The first turning joint of a painting robot's wrist is driven by a 17-tooth pinion, module 1.25 and 10 mm wide, its teeth cut 0.05 mm thin, that runs inside a ring gear with its centre 45 mm off the wrist's axis. The ring is fixed to a carrier with a spigot of 115 mm, 2.5 mm long, and twelve M3 threads on a 121.4 mm circle; everything turns within a housing of 129.6 mm bore, and the next gears begin 17 mm from the carrier's face. The joint takes up to 122 N·m at starts, runs in grease and must keep about 0.1 mm of backlash. The yearly need is 300.

A centre distance of 45 mm with module 1.25 asks for 17 + 2 × 45 / 1.25 = 89 inner teeth. At 122 N·m they carry 122 / 0.0556 = 2.2 kN, so I use heat-treated 42CrMo4 and harden the teeth. The ring is turned from tube and its teeth are broached.

Room is tight across. The outside is 128 mm, 0.8 mm clear of the housing all round. Between the teeth's roots and that surface are 6.8 mm, which just hold the 3.2 mm screw holes. Twelve small screws suit this ring better than a few large ones, and each takes only 170 N of the drive's push.

The ring is 13 mm long: 10 mm of teeth and a recess of 115 mm, 3 mm deep. The recess fits over the carrier's spigot and is ground after hardening, so the teeth run true. It is wider than the tooth roots, so the broach has a clear way out. The screw heads end 1 mm short of the next gears.

CAD program (build123d, mm):

```python
"""Roll gear. z runs along the wrist's axis: the carrier's face lies at z = -67, and the ring reaches from there down to z = -80, toward the next gears."""

import math
from build123d import *

def polar(r, angle, centre=(0, 0)):
    return centre[0] + r * math.cos(math.radians(angle)), centre[1] + r * math.sin(math.radians(angle))


def circle_of(count, r, start=0, centre=(0, 0)):
    return [polar(r, start + 360 * k / count, centre) for k in range(count)]


PINION_TEETH = 17
SPUR_MODULE = 1.25
SLEEVE_TEETH = 57
ROLL_TEETH = 89
SPUR_THIN = 0.05
WRIST_DRIVES = {"roll": (45, SPUR_MODULE * (ROLL_TEETH - PINION_TEETH) / 2, -80, 8, 10),
                "bend": (-45, SPUR_MODULE * (SLEEVE_TEETH + PINION_TEETH) / 2, -100, 15, 16),
                "spin": (-135, SPUR_MODULE * (SLEEVE_TEETH + PINION_TEETH) / 2, -113, 10, 12)}
ROLL_GEAR_SCREWS = circle_of(12, 60.7)
CARRIER_Z = -67
CUT = Mode.SUBTRACT
ORIGIN = (Location(),)


def spots(way, level, points=((0, 0),), frame=Location()):
    """Places on the face that looks along way, each with its z pointing out of the face."""
    turn = {"+Z": (0, 0, 0), "-Z": (180, 0, 0), "+X": (0, 90, 0), "-X": (0, -90, 0), "+Y": (-90, 0, 0), "-Y": (90, 0, 0)}[way]
    k = "XYZ".index(way[1])
    return [frame * Location((*p[:k], level, *p[k:]), turn) for p in points]


def outline(points, plane=Plane.XY, r=0):
    """A polygon whose corners are rounded by r, or by a point's third number."""
    with BuildSketch(plane) as sketch:
        Polygon(*(p[:2] for p in points), align=None)
        for p in points:
            if radius := p[2] if len(p) > 2 else r:
                fillet(sketch.vertices().sort_by_distance((*p[:2], 0))[0], radius)
    return sketch.sketch


def broken(profile, edge):
    """A turned profile (r, z), anticlockwise, with a lead-in chamfer on each square outside corner; a third number overrides it."""
    points = []
    for a, b, c in zip(profile[-1:] + profile, profile, profile[1:] + profile[:1]):
        size, into, out = b[2] if len(b) > 2 else edge, Vector(b[:2]) - Vector(a[:2]), Vector(c[:2]) - Vector(b[:2])
        if size and b[0] and into.cross(out).Z > 0 and abs(into.dot(out)) < 1e-9 and min(into.length, out.length) > 2 * size:
            points += [tuple(Vector(b[:2]) + way.normalized() * size)[:2] for way in (-into, out)]
        else:
            points.append(b[:2])
    return points


def turned(profile, at=ORIGIN, edge=0.5, mode=Mode.ADD):
    with BuildPart() as round_body:
        revolve(outline(broken(profile, edge), Plane.XZ), Axis.Z)
    with Locations(*at):
        add(round_body.part, mode=mode)


def band(r0, r1, z0, z1):
    return [(r0, z0), (r1, z0), (r1, z1), (r0, z1)]


def boss(at, d, z0, z1, edge=0):
    turned(band(0, d / 2, z0, z1), at, edge)


def drilled(at, d, depth, above=0):
    turned(band(0, d / 2, -depth, above), at, 0, CUT)


def seat(at, d, depth, lead=0.5):
    """A bored seat with its lead-in."""
    turned([(0, -depth), (d / 2, -depth), (d / 2, -lead), (d / 2 + lead, 0), (0, 0)], at, 0, CUT)


def spur(module, teeth, z, thinner, tip=1.0, root=1.25):
    """A 20 degree involute wheel with a tooth on +x."""
    r = module * teeth / 2
    base, low, high = r * math.cos(math.radians(20)), r - root * module, r + tip * module

    def half(at):
        roll = math.acos(min(base / at, 1))
        return math.degrees((math.pi * module / 2 - thinner) / (2 * r) + math.tan(math.radians(20)) - math.radians(20) - math.tan(roll) + roll)
    start, arcs = max(base, low), 2 if base > low else 1
    radii = [start + (high - start) * k / (2 * arcs) for k in range(2 * arcs + 1)]
    edges = []
    for k in range(teeth):
        a = 360 * k / teeth
        for side in (-1, 1):
            flank = [polar(q, a + side * half(q)) for q in radii]
            edges += [Edge.make_three_point_arc(*flank[2 * i:2 * i + 3]) for i in range(arcs)]
            edges += [Edge.make_line(polar(low, a + side * half(low)), flank[0])] if base > low else []
        edges += [Edge.make_line(polar(high, a - half(high)), polar(high, a + half(high))),
                  Edge.make_line(polar(low, a + half(low)), polar(low, a + 360 / teeth - half(low)))]
    return Face(Wire(edges)).moved(Pos(0, 0, z))


def roll_gear_teeth():
    return spur(SPUR_MODULE, ROLL_TEETH, WRIST_DRIVES["roll"][2], -SPUR_THIN, tip=1.25, root=0.85)


with BuildPart() as gear:
    z = WRIST_DRIVES["roll"][2]
    boss(ORIGIN, 128, z, CARRIER_Z, 0.5)
    seat(spots("+Z", CARRIER_Z), 115, 3)
    extrude(roll_gear_teeth(), 12, dir=(0, 0, 1), mode=CUT)
    drilled(spots("-Z", z, ROLL_GEAR_SCREWS), 3.2, CARRIER_Z - z)

result = gear.part
```
